- Carries a regulator ring and switchgear above a transformer, on four M8 rods.
- Datum: the middle of the rods, which stand at (±90, ±90) mm; y points to the back.
- Regulator: three M5 bolts from above, 32 mm from (0, -27), at 0, 120 and 240 degrees.
- M4 screws, 6 to 7 mm deep: contactor (-161, 18), (-107, 18); relay (112, 52), (138, 52); breaker bracket (-133.5, -36), (-109.5, -36); fuse block (-86, 36), (-86, 74).
- M4 earth screws: (-112, 72), (-135, 72), (-158, 72), (-158, -42).
- A wire loom crosses at y = 95, tied down between x = -55 and 55.
- Live bolt heads stand 3.6 mm below the underside.
- Room: x from -175 to 150, y from -125 to 112.
- Load: 14 kg, four times over when jerked.
- 400 a year.

No screw may stick out below this plate, because live bolt heads are 3.6 mm away. So every screw goes into a tapped hole and ends inside the metal. That sets the thickness: 8 mm of aluminium 5052-H32 gives the M5 bolts about 7 mm of thread. Strength follows easily: 550 N in the middle of a 180 mm span gives about 15 MPa across the weakest line.

The body is 206 mm square round the rods. Two wings reach out only where switchgear needs them, to x = -172 and x = 149.

A window of 140 x 39 mm near the back leaves a strip 16 mm wide behind it. Cable ties pass round this strip and hold the loom. The window also saves about 0.1 kg.

The outline is laser cut with 6 mm corners, then the holes are tapped. The plate stays bare, so that the earth terminals bite on metal.

CAD program (CadQuery, mm):

```python
"""Deck."""

import math
import cadquery as cq

CLEAR = {3: 3.4, 4: 4.5, 5: 5.5, 8: 9, 10: 11}  # clearance holes
BREAKER_AT = (-121.5, -78)
DIAL_AT = (0, -27)
TIE = 90
TIES = [(x, y) for y in (-TIE, TIE) for x in (-TIE, TIE)]
CHEEK = 206
DECK_T, DECK_R = 8, 6
DECK_WINGS = [(-172, -58, 86), (149, 32, 72)]  # the outer end, the front and back edges
DECK_WINDOW, LOOM_STRIP = (140, 39), 16  # the loom is tied to the strip behind the window
DIN_AT = (-134, 18)
DIN_PITCH = 54
RELAY_AT = (125, 52)
RELAY_PITCH = 26
BRACKET_PITCH = 24
BRACKET_FOOT_Y = 42
DECK_EARTHS = [*[(x, 72) for x in (-112, -135, -158)], (-158, -42)]  # the last is the 32 A inlet's own
FUSE_BLOCK_AT = (-86, 55)
FUSE_BLOCK_PITCH = 38
FUSE_BLOCK_SCREWS = [(FUSE_BLOCK_AT[0], FUSE_BLOCK_AT[1] + s * FUSE_BLOCK_PITCH / 2) for s in (-1, 1)]
DIN_SCREWS = [(x + s * pitch / 2, y) for (x, y), pitch in ((DIN_AT, DIN_PITCH), (RELAY_AT, RELAY_PITCH)) for s in (-1, 1)]
BRACKET_SCREWS = [(BREAKER_AT[0] + s * BRACKET_PITCH / 2, BREAKER_AT[1] + BRACKET_FOOT_Y) for s in (-1, 1)]
COIL_BOLT_R = 32


def polar(radius, angle):
    return radius * math.cos(math.radians(angle)), radius * math.sin(math.radians(angle))


COIL_BOLTS = [polar(COIL_BOLT_R, a) for a in (0, 120, 240)]
DECK_TAPS = {4: [*DIN_SCREWS, *BRACKET_SCREWS, *FUSE_BLOCK_SCREWS, *DECK_EARTHS], 5: [(DIAL_AT[0] + x, DIAL_AT[1] + y) for x, y in COIL_BOLTS]}


def holes(deck, d, places):
    """Cuts round holes through the deck."""
    return deck.faces(">Z").workplane(origin=(0, 0, 0)).pushPoints(places).hole(d)


deck = cq.Workplane("XY").rect(CHEEK, CHEEK).extrude(DECK_T)
for end, front, back in DECK_WINGS:
    wing = cq.Workplane("XY").center(end / 2, (front + back) / 2).rect(abs(end), back - front).extrude(DECK_T)
    deck = deck.union(wing)

window = (
    cq.Workplane("XY")
    .center(0, CHEEK / 2 - LOOM_STRIP - DECK_WINDOW[1] / 2)
    .rect(*DECK_WINDOW)
    .extrude(DECK_T)
)
deck = deck.cut(window).edges("|Z").fillet(DECK_R)

deck = holes(deck, CLEAR[8], TIES)
for d, places in DECK_TAPS.items():
    deck = holes(deck, d, places)

result = deck
```
